A touchscreen of 136 by 234 mm, 23.6 mm deep, has to be framed and held in the sloping console of a massage robot. The console hood has a flat with an opening of 143 by 241 mm, on which the frame is bonded. The flat narrows toward its lower end: 75 mm below the opening's centre, along the slope, it is about 264 mm wide. Taking that flat as datum, a steel bracket lies 15 mm behind it, and four M4 screws on 75 by 75 mm come through the bracket into the screen's back. The screen's leads leave its back 51 mm above centre. Fingers press on the glass all day, and oil is wiped off it. Yearly need: 100.

The piece is both frame and tray, with walls in two directions and a visible face, so I sinter it from PA12 and paint it.

The tray is 142 by 240 mm outside, which leaves 0.5 mm a side in the hood's opening, and 136.8 by 234.8 inside, so the screen drops in with 0.4 mm round it. Its 4 mm floor rests on the bracket. The screws clamp bracket, floor and screen together, and a finger's push goes straight into the steel. That puts the screen's back 11 mm behind the flat and its front 12.6 mm above it, so a frame 13 mm high stands just proud of the glass.

The frame measures 200 by 270 mm, with corners of 50 mm radius. It is hollowed from behind to a 3 mm face and a 5 mm rim, and the rim is the bonding land. The outer edge is rounded to 7 mm, so that a cloth runs over it. A 22 by 50 mm window in the floor lets the leads out.

The flat's narrow lower end sets that width and those corners. A frame of 200 by 286 mm with corners of 42 mm radius would measure 279 mm at 75 mm below centre, and 268 mm inside its rim, on a flat of 264 mm, so the rim would hang free at the two lower corners and leave a slot of about 2 mm that lets oil in. This one is 257 mm wide at that height, and its rim lies on the flat all round.

CAD program (CadQuery, mm):

```python
"""Screen bezel. Its front face lies at z = 0 and the hood's flat at z = -13; x points up the slope."""

import cadquery as cq

SHEET_WALL = 3
SCREEN = (136, 234)
SCREEN_DEPTH = 24
BEZEL = (200, 270, 50)  # its lower corners stay on the hood's flat, which narrows there
BEZEL_THICK = 13
VESA = 75
SCREEN_FLOOR = 4
CLEAR = {2: 2.4, 2.5: 2.9, 3: 3.4, 4: 4.5, 5: 5.5, 6: 6.6, 8: 9, 10: 11}


def rounded_block(length, width, radius, z0, z1):
    return (
        cq.Workplane("XY", origin=(0, 0, z0))
        .rect(length, width)
        .extrude(z1 - z0)
        .edges("|Z")
        .fillet(radius)
    )


def screen_block(grow, z0, z1):
    return rounded_block(SCREEN[0] + 2 * grow, SCREEN[1] + 2 * grow, 4 + grow, z0, z1)


pocket = rounded_block(BEZEL[0] - 10, BEZEL[1] - 10, BEZEL[2] - 5, -BEZEL_THICK, -SHEET_WALL)
slot = cq.Workplane("XY", origin=(40, -25, -SCREEN_DEPTH - 10)).box(
    22, 50, SCREEN_DEPTH + 5, centered=False
)

bezel = (
    rounded_block(*BEZEL, -BEZEL_THICK, 0)
    .faces(">Z")
    .edges()
    .fillet(7)
    .cut(pocket)
    .union(screen_block(3, -SCREEN_DEPTH - SCREEN_FLOOR, -1))
    .cut(screen_block(0.4, -SCREEN_DEPTH, 5))
    .cut(slot)
)

# VESA 75
bezel = (
    bezel.copyWorkplane(cq.Workplane("XY", origin=(0, 0, -SCREEN_DEPTH)))
    .rect(VESA, VESA, forConstruction=True)
    .vertices()
    .hole(CLEAR[4], SCREEN_FLOOR + 0.5)
)

result = bezel
```
